Design the last gear of a blind motor's gearbox, the one that turns the chain wheel's shaft.

Its shaft has a hardened, knurled seat 8.69 mm across the knurl, behind an 8 mm front end, and a 10 mm collar. Take the collar's front face as zero. A thrust shim lies 4.7 mm in front of it. Another gear passes 1.4 mm behind it, across this gear's rim. The housing leaves a radius of 14.3 mm.

The driving gear has 24 teeth, module 0.6, 20° pressure angle. Its axis is 20.7 mm away and its teeth cover the whole space between collar and shim.

The torque is 1.35 N m in use and 1.85 N m when the blind jams, either way round, at up to 50 rpm. The gearbox is greased once and closed. We build 50,000 a year.

The centre distance sets the teeth: 2 x 20.7 / 0.6 - 24 = 45. Their tips reach a radius of 14.1 mm, which clears the housing by 0.2 mm.

A width of 4.6 mm fills the space up to the shim, less 0.1 mm. When the blind jams, the teeth carry 1.85 N m / 13.5 mm = 137 N, and bend at 137 / (4.6 x 0.6 x 0.40) = 124 MPa. Steel carries that, and pressing and sintering gives finished teeth at this volume.

The bore is 8.6 mm, 0.09 mm under the knurl. I leave the gear unhardened so that the shaft's hard knurl cuts into it and carries the torque without a key. The gear is pressed on from the front against the collar.

Both faces have a recess 1.1 mm deep between hub and rim. The punches form them, and they save metal while leaving a 2.4 mm web.

The part in FreeCAD (millimetres):

```python
"""Output gear."""

import FreeCAD as App
import Part
from FreeCAD import Vector
from math import acos, cos, pi, radians, sin, tan

LEAD_IN = 0.3
MODULE, PRESSURE_ANGLE, BACKLASH = 0.6, 20, 0.08
OUTPUT_TEETH = 45
OUTPUT_Y = (17.5, 22.1)
OUTPUT_DISH = (12.4, 21.7, 1.1)
SEAT_D = 8.6


def gear_outline(teeth, shift=0, module=MODULE):
    """Involute teeth with rounded roots, the first on +x; each is thinner by half the backlash."""
    angle, pitch, thin = radians(PRESSURE_ANGLE), module * teeth / 2, BACKLASH / 2
    base, tip, root = pitch * cos(angle), pitch + module * (1 + shift), pitch - module * (1.25 - shift)
    start = max(base, root + 0.22 * module)

    def half(r):
        roll = acos(min(base / r, 1))
        return (pi / 2 + 2 * shift * tan(angle)) / teeth - thin / (2 * pitch) + tan(angle) - angle - tan(roll) + roll

    def at(r, a):
        return Vector(r * cos(a), r * sin(a), 0)

    def spline(points):
        curve = Part.BSplineCurve()
        curve.interpolate(points)
        return curve.toShape()

    radii = [start + (tip - start) * (k / 4) ** 1.5 for k in range(5)]
    edges = []
    for k in range(teeth):
        middle, gap = 2 * pi * k / teeth, pi / teeth
        edges += [
            spline([at(r, middle - half(r)) for r in radii]),
            Part.Arc(at(tip, middle - half(tip)), at(tip, middle), at(tip, middle + half(tip))).toShape(),
            spline([at(r, middle + half(r)) for r in radii[::-1]]),
            Part.Arc(at(start, middle + half(start)), at(root, middle + gap), at(start, middle + 2 * gap - half(start))).toShape(),
        ]
    return Part.Face(Part.Wire(edges))


def dishes(width, hub, rim, depth):
    """The recess between hub and rim in both faces of a gear."""
    slope = depth * tan(radians(12))
    rings = []
    for face, way in ((0, 1), (width, -1)):
        base, inward = Vector(0, 0, face), Vector(0, 0, way)
        outer = Part.makeCone(rim / 2, rim / 2 - slope, depth, base, inward)
        inner = Part.makeCone(hub / 2, hub / 2 + slope, depth, base, inward)
        rings.append(outer.cut(inner))
    return rings


teeth = OUTPUT_TEETH
width = OUTPUT_Y[1] - OUTPUT_Y[0]
hole = SEAT_D
shift = 0
dish = OUTPUT_DISH

gear = gear_outline(teeth, shift).extrude(Vector(0, 0, width))
for ring in dishes(width, *dish):
    gear = gear.cut(ring)
gear = gear.cut(Part.makeCylinder(hole / 2, width))
rims = [e for e in gear.Edges if isinstance(e.Curve, Part.Circle) and abs(e.Curve.Radius - hole / 2) < 0.001]
gear = gear.makeChamfer(LEAD_IN, rims)

result = gear
Part.show(result)
```
